An inductive switch has to know when a gripper jaw is near one end of its 10 mm stroke. Please design the target that it sees.

The target lies in a slot in the jaw's underside, 12.2 mm wide, 7 mm high and 24.5 mm long, open below and at the outer end. An M2.5 x 25 screw runs along the slot, 4.6 mm above the guide floor. A 3.5 mm spring on that screw, between 3.5 and 8 mm long in use, pushes the target outward against the screw's head, so that turning the screw shifts the switching point.

The flush M8 switch looks up from below, its face 0.2 mm under the guide floor, and responds to steel within 1.5 mm. Its axis lies 18.1 mm outward of the slot's inner end when the jaw is closed, and 8.1 mm when it is open. The same target must signal "closed" on one jaw and "open" on the other. There is some dust. We need 3,000 a year.

The switch must see a short piece of steel and nothing else. The cam is a 14.5 mm length of 12 x 8 mm bright bar, sawn off, milled to 6.5 mm high from the tooth's side, relieved and drilled. Free-cutting steel is magnetic and machines cleanly, and zinc plating protects it.

At one end a tooth 5 mm long passes 0.5 mm above the switch. The rest is cut back by 2.2 mm, so it passes at 2.7 mm, well outside the 1.5 mm range. Because the tooth is at one end, turning the cam end for end changes the signal from "closed" to "open", and one piece serves both jaws.

The bar's 12 mm width in the 12.2 mm slot keeps the cam from turning with its screw. The 2.7 mm hole lies 2.2 mm below the back, which leaves 0.75 mm of steel under it in the relieved part.

CAD program (build123d, mm):

```python
"""Switch cam. Z runs along the adjusting screw; the tooth points to -Y, at the far end."""

from build123d import *

CAM_W, CAM_H, CAM_BACK = 12, 6.5, 2.2  # the back lies that far above the screw's axis
CAM_L = 14.5
TOOTH_L = 5
TOOTH_H = 2.2
CAM_HOLE_D = 2.7

with BuildPart() as cam:
    with BuildSketch():
        with Locations((0, CAM_BACK)):
            Rectangle(CAM_W, CAM_H, align=(Align.CENTER, Align.MAX))
        Circle(CAM_HOLE_D / 2, mode=Mode.SUBTRACT)
    extrude(amount=CAM_L)
    with Locations((0, CAM_BACK - CAM_H)):
        Box(CAM_W, TOOTH_H, CAM_L - TOOTH_L, align=(Align.CENTER, Align.MIN, Align.MIN), mode=Mode.SUBTRACT)

result = cam.part
```
